- Removable cover over the service ports on a drone's left flank; warm air leaves through it.
- Datum: the flat seat in the hull, y aft and z up from the aircraft's centre, x outward.
- Seat edges: top at z = -38; the front runs at 45° from (-38.5, -38) down to (-55.5, -55); the rear from about (72, -39) to (47, -54); the belly is at z = -55.
- Ports, both from z = -52.4 to -41.5: a front one from y = -8 to a slanting end, at y = -37 on top and -48 at the foot, and a rear one from y = 8 to 44. The hull wall there is 1.6 mm thick at the belly and thins to 1.4 mm at the ports' upper edges.
- M3 thread in the seat at (0, -48).
- A USB-C socket looks out near (36, -49.7).
- No load but handling and wind. Sun and drizzle.
- It should come off in seconds, and not turn on its seat.
- 3,000 a year.

A thin cover with ribs, slots and a sunlit face is a simple moulding. I choose ASA, 1.4 mm thick.

The outline follows the seat with about 0.5 mm of gap at the top and front. At the rear it ends some 4 mm short of the seat's edge, measured lengthwise, so that the corner does not stand proud where the hull falls away.

One M3 screw through a 3.4 mm hole makes it quick to remove, but a single screw would let it turn. Two ribs on the back, 26 x 1 mm and 1.6 mm deep, therefore enter the ports just under their upper edges, with 0.2 mm of play. They reach through the hull's wall, some 0.2 mm past its inner face, and are drafted 1°.

Two slots of 15 x 3.6 mm at y = ±36 let air out. The rear one lies over the USB socket and shows where it is. Everything is formed along x, so the mould needs no slides.

The part in build123d (millimetres):

```python
"""Side panel left."""

from build123d import *

WALL = 1.6
M3_CLEAR = 3.4
PANEL_T = 1.4
RECESS_TOP = -38
PANEL = [(-54, -54.2), (43, -54.2), (68, RECESS_TOP - 0.6), (-38.5, RECESS_TOP - 0.6)]
PANEL_SLOTS, PANEL_SLOT, PANEL_SCREW_Z = [(-36, -49.7), (36, -49.7)], (15, 3.6), -48
PORT_TOP = -41.5
PANEL_RIB_Y = 22
PANEL_RIB = (26, 1)
side = 1

with BuildPart() as panel:
    with BuildSketch(Plane.YZ) as plate:
        Polygon(*PANEL, align=None)
        fillet(plate.vertices(), 1)
        with Locations(*PANEL_SLOTS):
            RectangleRounded(*PANEL_SLOT, 1, mode=Mode.SUBTRACT)
        with Locations((0, PANEL_SCREW_Z)):
            Circle(M3_CLEAR / 2, mode=Mode.SUBTRACT)
    extrude(amount=PANEL_T)
    with BuildSketch(Plane.YZ):  # ribs that locate it in the ports
        with Locations(*[(end * PANEL_RIB_Y, PORT_TOP - 0.7) for end in (-1, 1)]):
            SlotOverall(*PANEL_RIB)
    extrude(amount=-WALL, taper=1)
    if side < 0:
        mirror(about=Plane.YZ, mode=Mode.REPLACE)

result = panel.part
```
